Hot water leaves a coffee brewer's vented tank through this elbow and enters a level brew tube. The elbow's mouth also sets the water level left after each brew, because the line siphons until it draws air there.

Datums are the lid's top face and the axis of the hole in it.

- Lid: stainless, 1.2 mm thick, 13 mm hole.
- Brew tube: 9.525 mm outside diameter, axis 7 mm above the lid, its end 11 mm from the hole's axis.
- Mouth: 12 mm below the lid's top face.
- Water for drinking at up to 96 °C, practically without pressure.
- Fitted and removed by hand, without clamps or tools.

The yearly need is 3,000.

A part that seals in thin sheet and on a tube, by hand and without clamps, has to stretch. Food-grade silicone does, and it stands water at 96 °C. It is pressed over two straight side cores, one for each bore.

At the lid, a 13.6 mm neck is squeezed in the 13 mm hole. It sits between a 16 mm shoulder above and a 14.8 mm catch below, with a tapered lead under the catch so that it pushes through. The spigot then runs on to end 12 mm below the lid's top, where the siphon must break.

The level arm reaches 22 mm from the hole's axis, so it covers 11 mm of the tube. Its 8.7 mm bore stretches by 0.8 mm over the tube and grips it. The upright bore is 9 mm. Walls are about 2.3 mm at the neck and the arm, thinning to 1.3 mm at the spigot's end, which carries nothing.

The part in FreeCAD (millimetres):

```python
"""Outlet elbow. The origin is where the hole's axis meets the brew tube's; the lid's top face lies at z = -7, and the arm points along -Y."""

import FreeCAD as App
import Part
from FreeCAD import Vector

TANK_LID_T = 1.21
TANK_LID_H = 23
MOUTH_H = 11
BREW_H = 30
ELBOW_HOLE = 13
ELBOW_REACH = 22
ELBOW_CORES = (9, 4.8, 8.7)


def turned(points):
    """Revolves a half section that is closed along the z axis."""
    section = [(0, points[0][1]), *points, (0, points[-1][1])]
    wire = Part.makePolygon([Vector(r, 0, z) for r, z in section + section[:1]])
    return Part.Face(wire).revolve(Vector(0, 0, 0), Vector(0, 0, 1), 360)


def barb(d, sheet):
    """Half section of a silicone end that snaps through a hole of d, from the sheet's near face at z = 0."""
    return [(d / 2 + 1.5, 2), (d / 2 + 1.5, 0), (d / 2 + 0.3, 0), (d / 2 + 0.3, -sheet), (d / 2 + 0.9, -sheet), (d / 2 + 0.9, -sheet - 1), (d / 2 - 0.5, -sheet - 4)]


sheet_h = TANK_LID_H
sheet = TANK_LID_T
end_h = MOUTH_H

body = turned([(6, 7), (8, 5), *[(r, z + sheet_h - BREW_H) for r, z in barb(ELBOW_HOLE, sheet)[1:]], (ELBOW_HOLE / 2 - 0.7, end_h - BREW_H)])
spout = Part.makeCylinder(13.5 / 2, ELBOW_REACH, Vector(0, 0, 0), Vector(0, -1, 0))

core_d, core_top, spout_core_d = ELBOW_CORES
core = Part.makeCylinder(core_d / 2, core_top - (end_h - BREW_H), Vector(0, 0, end_h - BREW_H))
spout_core = Part.makeCylinder(spout_core_d / 2, ELBOW_REACH, Vector(0, 0, 0), Vector(0, -1, 0))

result = body.fuse(spout).cut(core).cut(spout_core).removeSplitter()
Part.show(result)
```
